Two bushes guide a mould's ejector plates along fixed 20 m6 steel pins, 30 mm up and back at every cycle, with grease and some heat. Each sits in a 28 mm bore through a 20 mm plate, counterbored from below 33 mm wide and 5.05 mm deep, and a second plate, with a 21 mm hole round each pin, is screwed against that plate's underside. The pins stand 388 mm apart in another part of the mould, whose centres may differ from the bores by a few hundredths of a millimetre, and the set must not bind on them. Yearly need: 20.

Binding is the risk, so the bush floats. Its outside is 27.95 mm in the 28 mm bore, which lets it shift to suit the pin. A 32 x 5 mm head at the lower end is shut in between the two plates and carries the bush both ways without a press fit or a screw.

I turn it from phosphor bronze bar, which runs well on a hard steel pin. The bore is 20.07 mm, about 0.05 mm over an m6 pin. It uses the plate's full 20 mm as its length.

A groove halfway along the bore, 3.2 mm wide and 0.5 deep, stores grease. A small undercut beneath the head lets it seat flat against the plate, and a 0.5 mm chamfer at the other end leads it into its bore.

The model, in FreeCAD:

```python
"""Ejector bush."""

import FreeCAD as App
import Part
from FreeCAD import Vector

PLAY = 0.05
RELIEF = 0.5  # radius of the undercut beneath the turned head
GREASE_W, GREASE_DEPTH = 3.2, 0.5  # grease grooves in the bronze running faces
PIN_PLATE_T = 20
GUIDE_D = 20
BUSH_D, BUSH_HEAD_D, BUSH_HEAD_T, BUSH_BORE = 28, 32, 5, GUIDE_D + 0.07  # 0.05 over the m6 guide; it floats, its head shut in between the plates

EDGE = 0.5
head_r = BUSH_HEAD_D / 2
body_r = (BUSH_D - PLAY) / 2
bore_r = BUSH_BORE / 2

# turned outline, with the undercut beneath the head
head = Part.makePolygon([
    Vector(bore_r, 0, 0),
    Vector(head_r, 0, 0),
    Vector(head_r, 0, BUSH_HEAD_T),
    Vector(body_r, 0, BUSH_HEAD_T),
])
undercut = Part.Arc(
    Vector(body_r, 0, BUSH_HEAD_T),
    Vector(body_r - RELIEF, 0, BUSH_HEAD_T + RELIEF),
    Vector(body_r, 0, BUSH_HEAD_T + 2 * RELIEF),
).toShape()
body = Part.makePolygon([
    Vector(body_r, 0, BUSH_HEAD_T + 2 * RELIEF),
    Vector(body_r, 0, PIN_PLATE_T - EDGE),
    Vector(body_r - EDGE, 0, PIN_PLATE_T),
    Vector(bore_r, 0, PIN_PLATE_T),
    Vector(bore_r, 0, 0),
])
outline = Part.Wire(head.Edges + [undercut] + body.Edges)
bush = Part.Face(outline).revolve(Vector(0, 0, 0), Vector(0, 0, 1), 360)

# grease groove in the bore
groove = Part.makeCylinder(
    bore_r + GREASE_DEPTH, GREASE_W, Vector(0, 0, (PIN_PLATE_T - GREASE_W) / 2)
)

result = bush.cut(groove)
Part.show(result)
```
